Coils in a 460 V motor have to be insulated from the steel tooth they are wound on, and from the coil next door. This part does both for one side of one tooth; the stator holds 24, so we need 192,000 a year.

Radii are from the motor axis and y from the tooth's centreline. The stem's side is at y = 3.6, from radius 27.3 to 39.6. There the yoke starts, with a flat face that runs out to the joint with the next tooth, at 15° from the centreline. The tip's underside slopes at 20° and is 2.3 mm long. The stack is 51.1 mm long.

At the stack's ends keep 3 mm from wire to steel over the surface. The coil is 0.8 mm wire, wound tight with the slot open, at up to 131 °C. The slot is short of room, and resin fills it afterwards.

A moulded wall thin enough for this slot would hardly fill over the length of the stack, so I use PPSU film, 0.35 mm thick. It bears the temperature and can be creased lengthwise in a heated die, then cut off.

One section covers everything. It starts 3.5 mm along the tip's underside, 1.2 mm past the steel's edge, follows the stem and the yoke, and turns back down the middle of the slot. That last flap is 13.6 mm long. It stands open for winding and then closes over the coil. The neighbour's flap lies against it, so two films, 0.7 mm in all, part the coils.

The length is 56.5 mm, 2.7 mm past the stack at each end. With the film's own thickness, the path round its end is 3.05 mm. The creases have a 0.35 mm inner radius.

CAD program (build123d, mm):

```python
"""Slot liner. Wraps the +y side of a coil: its flap is held open for winding, then lies on the coil and parts the phases; z runs from the middle of the stack."""

import math
from build123d import *

TEETH = 12
SHEETS = 146
SHEET_T = 0.35
STACK_L = SHEETS * SHEET_T
TOOTH_W = 7.2
NECK_X = 27.3
YOKE_X = 39.6
TIP_SLOPE = 20
LINER_T, LINER_R, LINER_PAST = 0.35, 0.35, 2.7  # 3 mm from wire to steel round the liner's end
LINER_TIP, LINER_FLAP, LINER_GAP = 3.5, 13.6, 0.02


def polar(r, angle):
    return r * math.cos(math.radians(angle)), r * math.sin(math.radians(angle))


def slope(angle):
    return math.tan(math.radians(angle))


def outline(corners, plane=Plane.XY):
    """A closed sketch through (u, v) corners; a third number rounds that corner."""
    anticlockwise = sum(a[0] * b[1] - b[0] * a[1] for a, b in zip(corners, [*corners[1:], corners[0]])) > 0
    with BuildSketch(mode=Mode.PRIVATE) as sketch:
        Polygon(*[c[:2] for c in (corners if anticlockwise else corners[::-1])], align=None)
        for u, v, radius in (c for c in corners if len(c) == 3):
            fillet(sketch.vertices().sort_by_distance((u, v, 0))[0], radius)
    return plane * sketch.face()


def liner_corners(inset=0):
    """The liner's section, inset from its outer face: over the tooth's tip, along tooth and yoke, and back down the middle of the slot."""
    half, side = 180 / TEETH, TOOTH_W / 2
    (tip_y, tip_x), (flap_x, flap_y) = polar(1, TIP_SLOPE), polar(1, half)
    joint = YOKE_X * slope(half) - LINER_GAP
    return [(NECK_X - LINER_TIP * tip_x + inset * tip_y, side + LINER_TIP * tip_y + inset * tip_x), (NECK_X + inset * slope((90 - TIP_SLOPE) / 2), side + inset),
            (YOKE_X - inset, side + inset), (YOKE_X - inset, joint - inset * slope((90 + half) / 2)),
            (YOKE_X - LINER_FLAP * flap_x + inset * flap_y, joint - LINER_FLAP * flap_y - inset * flap_x)]


outer, inner = ([line[0], *[(*corner, radius) for corner in line[1:-1]], line[-1]] for line, radius in ((liner_corners(), LINER_R + LINER_T), (liner_corners(LINER_T), LINER_R)))
with BuildPart() as liner:
    extrude(outline([*outer, *inner[::-1]]), amount=STACK_L / 2 + LINER_PAST, both=True)

result = liner.part
```
